This is the middle housing of a servo motor. It holds the stator, sheds about 100 W to still air and passes 26 N m to the end brackets. Datum: front end face and axis; angles from the dowel, counter-clockwise as seen from the rear.
- Stator stack: 110 mm (+0.11/0) x 90 mm steel, from 29 to 119 mm, put in from the front. It may reach 100 °C and more.
- End brackets: spigots 110.92 mm x 6 mm at both ends, each with an O-ring of 1.5 mm cord. Faces 190 mm apart.
- Four 6 mm tie bolts pass outside the stator on a radius of 63.5 mm, at 58°, 148°, 238° and 328°.
- Terminal box: flat seat 65 mm from the axis at 180°. Leads pass a 14 mm hole at 155 mm; four M4 screws around it, 42 mm apart lengthwise and 26 across.
- Dowel 3 x 10 mm in the rear face, radius 61 mm, 4 mm proud.
Splashes occur. 3,000 a year.

The section hardly changes along the length and must shed heat, so I extrude it in 6063-T6 and saw it to 190 mm. Ten fins, 2.6 mm thick at a pitch of 6 mm, stand above and below. The tie bolts lie in channels between the outer fins, clear of the 120 mm tube.

Pads 35 mm wide run along both sides. One is the terminal box's seat, and the other gives wall for the dowel.

The extruded bore is 108 mm. I bore the stator's seat to 109.9 mm (0/-0.035) from the front and stop at 119 mm, which leaves a 0.95 mm shoulder for the stack to land on. The interference is 0.1 to 0.245 mm. At the tight end the hoop stress is at most 70,000 × 0.245 / 110 = 156 MPa, close below yield, so both tolerances must hold. A bonding compound takes over when heat loosens the fit.

Each mouth has a 111 mm register and a 2 mm deep counterbore that squeezes the O-ring by a seventh.

CAD program (CadQuery, mm):

```python
"""Frame. Its front end face is z = 0, and z points to the rear. Names that end in _AT are measured from the motor's flange face, 19 mm ahead of that."""

import math
import cadquery as cq

O_RING_GAP = 1.25
O_RING_ROOM = 2
PITCH = {2: 0.4, 2.5: 0.45, 3: 0.5, 4: 0.7, 5: 0.8, 6: 1, 8: 1.25}
TAP_DRILL = {2: 1.6, 2.5: 2.05, 3: 2.5, 4: 3.3, 5: 4.2, 6: 5, 8: 6.8}
FLANGE = 130
FRAME_AT, FRAME_L, FRAME_D = 19, 190, 120
FRAME_BORE, REGISTER_D, REGISTER_L = 108, 111, 6
FIN_T, FIN_PITCH, FINS, FIN_R, SIDE_PAD_W = 2.6, 6, 10, 0.7, 35
CORNER_FIN, GUARD_FIN = (33.5, 61.5), (39.5, 58)  # off the middle, height; the tie bolt lies inside the guard fin
LEAD_HOLE = 14
DOWEL, DOWEL_R, DOWEL_PROUD, DOWEL_PRESS = (3, 10), 61, 4, 0.02  # clocks the rear bracket, with brake and encoder, to the stator
STACK_AT = 48
STACK_L = 90
STATOR_D = 110
SHRINK_FIT = 0.1
TERMINAL_AT = 174
BASE_SCREW_PITCH, BASE_THREAD_L = (42, 26), 7.5


def lean(height, angle):
    return height * math.tan(math.radians(angle))


def turned(points, origin=(0, 0, 0)):
    """A round piece from its half section, as (radius, z)."""
    return cq.Workplane("XZ", origin=origin).polyline(points).close().revolve(360, (0, 0), (0, 1))


def inside(profile):
    """All that lies between a bored profile and the axis."""
    return turned([(0, profile[0][1]), *profile, (0, profile[-1][1])])


def drill_depth(size, thread_length):
    """To the point of the tap drill."""
    return round(thread_length + 2 * PITCH[size] + 0.3 * TAP_DRILL[size], 1)


def tapped_hole(size, thread_length):
    """A blind tapped hole, down from z = 0."""
    core, point = TAP_DRILL[size] / 2, drill_depth(size, thread_length)
    return turned([(0, 0), (size / 2, 0), (size / 2, -thread_length), (core, -thread_length), (core, lean(core, 31) - point), (0, -point)])


def frame_profile():
    """The extruded section: fins above and below, a pad on each side, a channel for each tie bolt."""
    outer_fin = FIN_PITCH * (FINS - 1) / 2
    profile = (
        cq.Sketch()
        .circle(FRAME_D / 2)
        .rect(FLANGE, SIDE_PAD_W)
        .push([(i * FIN_PITCH - outer_fin, 0) for i in range(FINS)])
        .rect(FIN_T, FLANGE)
        .reset()
        .push([(0, -outer_fin), (0, outer_fin)])
        .rect(FLANGE, FIN_T)
        .reset()
    )
    for off, height in (CORNER_FIN, (-GUARD_FIN[0], GUARD_FIN[1])):
        places = [
            cq.Location(cq.Vector(0, 0, 0), cq.Vector(0, 0, 1), angle) * cq.Location(cq.Vector(height / 2, off, 0))
            for angle in (0, 90, 180, 270)
        ]
        profile = profile.push(places).rect(height, FIN_T).reset()
    return profile.clean().reset().vertices().fillet(FIN_R).reset().circle(FRAME_BORE / 2, mode="s").reset()


def register_bore(diameter, depth):
    """A spigot's bore with the counterbore for its O-ring, from the mouth at z = 0 inward."""
    r = diameter / 2
    return [(r + O_RING_GAP + 0.3, 0), (r + O_RING_GAP, 0.5), (r + O_RING_GAP, O_RING_ROOM), (r, O_RING_ROOM), (r, depth)]


STATOR_SEAT_R, STATOR_STOP = (STATOR_D - SHRINK_FIT) / 2, STACK_AT + STACK_L - FRAME_AT
FRAME_FRONT_BORE = [*register_bore(REGISTER_D, REGISTER_L + 0.5), (STATOR_SEAT_R, REGISTER_L + 2), (STATOR_SEAT_R, STATOR_STOP)]
FRAME_REAR_BORE = [(r, FRAME_L - z) for r, z in register_bore(REGISTER_D, REGISTER_L + 0.5)]
FRAME_PAD = cq.Plane(origin=(-FLANGE / 2, 0, TERMINAL_AT - FRAME_AT), xDir=(0, 0, 1), normal=(-1, 0, 0))
DOWEL_SEAT_R, DOWEL_SEAT_L = (DOWEL[0] - DOWEL_PRESS) / 2, DOWEL[1] - DOWEL_PROUD + 1.5

frame = (
    cq.Workplane("XY")
    .placeSketch(frame_profile())
    .extrude(FRAME_L)
    .cut(inside(FRAME_FRONT_BORE))
    .cut(inside(FRAME_REAR_BORE))
)

# the way out for the leads, and the terminal box's screws
base_screw_hole = tapped_hole(4, BASE_THREAD_L).val()
frame = frame.cut(cq.Workplane(FRAME_PAD).circle(LEAD_HOLE / 2).extrude(-20)).cut(
    cq.Workplane(FRAME_PAD)
    .rarray(*BASE_SCREW_PITCH, 2, 2)
    .eachpoint(lambda loc: base_screw_hole.moved(loc), True)
)

# drilled and reamed for the dowel
frame = frame.cut(
    turned(
        [(0, -lean(DOWEL_SEAT_R, 31)), (DOWEL_SEAT_R, 0), (DOWEL_SEAT_R, DOWEL_SEAT_L), (0, DOWEL_SEAT_L)],
        origin=(DOWEL_R, 0, FRAME_L - DOWEL_SEAT_L),
    )
)

result = frame
```
